A robot's front bumper needs a carrier that guides it and works its switches. Origin at the robot's centre on the floor, x forward; positions are with the bumper out.

The bumper's wall has an inside radius of 148 about x 2. Four bosses for 2.2 mm screws end at z 16, at radius 143.6 and ±27° and ±72° about that point. The carrier slides 3.5 mm back on 6 mm posts at x 122, y ±36, and may yaw 2°. It lies between z 13.9 and z 16.3, where ledges and baffles also guide its ends between x 27 and 35, at radii 135 to 143.

Springs 5 across, of 0.3 wire, lie along x from 124 to 138 at y ±22. Switch levers at y ±57 must be pushed from x 119.8 to 116.3. Chassis stops stand at x 120.8, y ±61.5. The chassis's front wall rises through the carrier's level between radii 137.7 and 139.7 about the robot's centre, within 5° of the centre line and again from 31° to 68° on each side. A kick brings 60 N. We need 100,000 a year.

Everything lies in one 2.4 mm gap, so I make the carrier a flat 2 mm plate with all its functions in the outline. It is ABS, injection moulded.

A curved band carries the four screw holes. An arm on each side has a slot 9.4 x 6.2 round its post, and the slot's ends are the travel stops. If one post takes all 60 N, the slot's end bears 60 / (6 x 2) = 5 MPa.

A tongue 3.4 wide enters each spring. Its diagonal is 3.9, inside the coil's 4.4. A rounded nose of radius 1.5 pushes each lever, and a heel beside it meets the chassis after 3.5 mm, so that a hard hit doesn't crush the switch. A tie joins the two arms.

The ends widen into shoes reaching to x 38 and inward to radius 130 about x 2. They stay between ledge and baffle while the bumper slides and yaws.

The model, in build123d:

```python
"""Bumper strip."""

import math
from build123d import *

WALL = 2
GAP = 0.3  # between mouldings that meet at a seam
RUN = 0.2  # on the diameter of a moulded bearing
LEAD = 0.3
RADIUS = 150
SKIRT = 14
NOSE_R = 143.5  # the chassis behind the bumper
BUMPER_END = 26.2
SMALL = (2.2, 6.5, 1.7, 2.4)
BUMPER_TRAVEL, BOSS_R, BOSS_ANGLES = 3.5, 143.6, (-72, -27, 27, 72)
BUMPER_OUT = 2  # its springs hold it this far ahead of the body's circle
STRIP_TOP = SKIRT + WALL
GUIDE, GUIDE_D = (122, 36), 6
SHOE_R = 130
SHOE_X = 38
SPRING_X, SPRING_Y = 124, 22
BUMPER_SPRING = dict(wire=0.3, outer=5, active_coils=8, free_length=20, fitted_length=14)
SWITCH = (112.75, 51.5)
LEVER_PIVOT = (3.4, -5.5)
LEVER_T = 0.2
LEVER_OPEN = 17.5
PUSHER_Y, PUSHER_R, HEEL_Y = 57, 1.5, 61.5
PUSHER_X = SWITCH[0] + LEVER_PIVOT[0] + (PUSHER_Y - SWITCH[1] - LEVER_PIVOT[1]) * math.tan(math.radians(LEVER_OPEN)) + (PUSHER_R + LEVER_T / 2) / math.cos(math.radians(LEVER_OPEN))
HEEL_X = PUSHER_X + 3


def level(z):
    return Plane.XY.offset(z)


def both(*spots):
    """Each spot and its mirror image across the centre line."""
    return [(x, side * y) for x, y in spots for side in (1, -1)]


def polar(r, angle):
    return r * math.cos(math.radians(angle)), r * math.sin(math.radians(angle))


def turned(*outline):
    """A solid of revolution about z, from its (radius, height) corners."""
    with BuildPart() as solid:
        with BuildSketch(Plane.XZ):
            Polygon(*outline, align=None)
        revolve()
    return solid.part


def bores(spots, d, mouth, end, lead=LEAD, draft=0):
    """Holes with a lead-in at their mouth, where they are d across."""
    lean = abs(end - mouth) * math.tan(math.radians(draft))
    with Locations(*spots):
        add(turned((0, mouth), (d / 2 + lead, mouth), (d / 2, mouth + math.copysign(lead, end - mouth)), (d / 2 - lean, end), (0, end)), mode=Mode.SUBTRACT)


def span(x0, x1, y0, y1, mode=Mode.ADD):
    """A rectangle between its edges."""
    with Locations(((x0 + x1) / 2, (y0 + y1) / 2)):
        Rectangle(abs(x1 - x0), abs(y1 - y0), mode=mode)


BUMPER_BOSSES = [(BUMPER_OUT + x, y) for x, y in (polar(BOSS_R, angle) for angle in BOSS_ANGLES)]

shoulder = SPRING_X + BUMPER_SPRING["fitted_length"]
with BuildPart() as strip:
    with BuildSketch(level(SKIRT)):
        with Locations((BUMPER_OUT, 0)):
            Circle(RADIUS - WALL - 0.2)
            Circle(NOSE_R - 0.2, mode=Mode.SUBTRACT)
        with Locations(*BUMPER_BOSSES):
            Circle(2.8)
        # each arm has a spring's tongue, a guide slot, a nose for the switch and a heel beside it; a tie joins them behind the front wall
        span(shoulder - 5, shoulder - 1.5, 3.4 - SPRING_Y, SPRING_Y - 3.4)
        for side in (1, -1):
            arm = [(147, SPRING_Y - 6.8), (shoulder - 2, SPRING_Y - 6.8), (shoulder - 2, SPRING_Y - 3.4), (shoulder, SPRING_Y - 3.4), (shoulder, SPRING_Y + 5),
                   (GUIDE[0] - 6, SPRING_Y + 5), (GUIDE[0] - 6, GUIDE[1] + 7),
                   (HEEL_X, GUIDE[1] + 7), (HEEL_X, HEEL_Y + 2), (134, HEEL_Y + 2), (142, 40)]
            Polygon(*[(x, side * y) for x, y in arm], align=None)
            with Locations((shoulder - 2, side * SPRING_Y)):
                SlotOverall(14, 3.4)
            with Locations((PUSHER_X + 2, side * PUSHER_Y)):
                SlotCenterToCenter(4, 2 * PUSHER_R)
        with Locations(*both((GUIDE[0] + BUMPER_TRAVEL / 2, GUIDE[1]))):
            SlotCenterToCenter(BUMPER_TRAVEL - GAP, GUIDE_D + RUN, mode=Mode.SUBTRACT)
        span(-RADIUS, BUMPER_END + 1, -RADIUS, RADIUS, Mode.SUBTRACT)
    extrude(amount=WALL)
    # a shoe at each end, long enough to stay on its ledge and under its baffle as the bumper swings
    with BuildSketch(level(SKIRT)):
        with Locations((BUMPER_OUT, 0)):
            Circle(NOSE_R + 1)
            Circle(SHOE_R, mode=Mode.SUBTRACT)
        span(BUMPER_END + 1, SHOE_X, -RADIUS, RADIUS, Mode.INTERSECT)
    extrude(amount=WALL)
    bores(BUMPER_BOSSES, SMALL[3], SKIRT, STRIP_TOP, 0.2)

result = strip.part
```
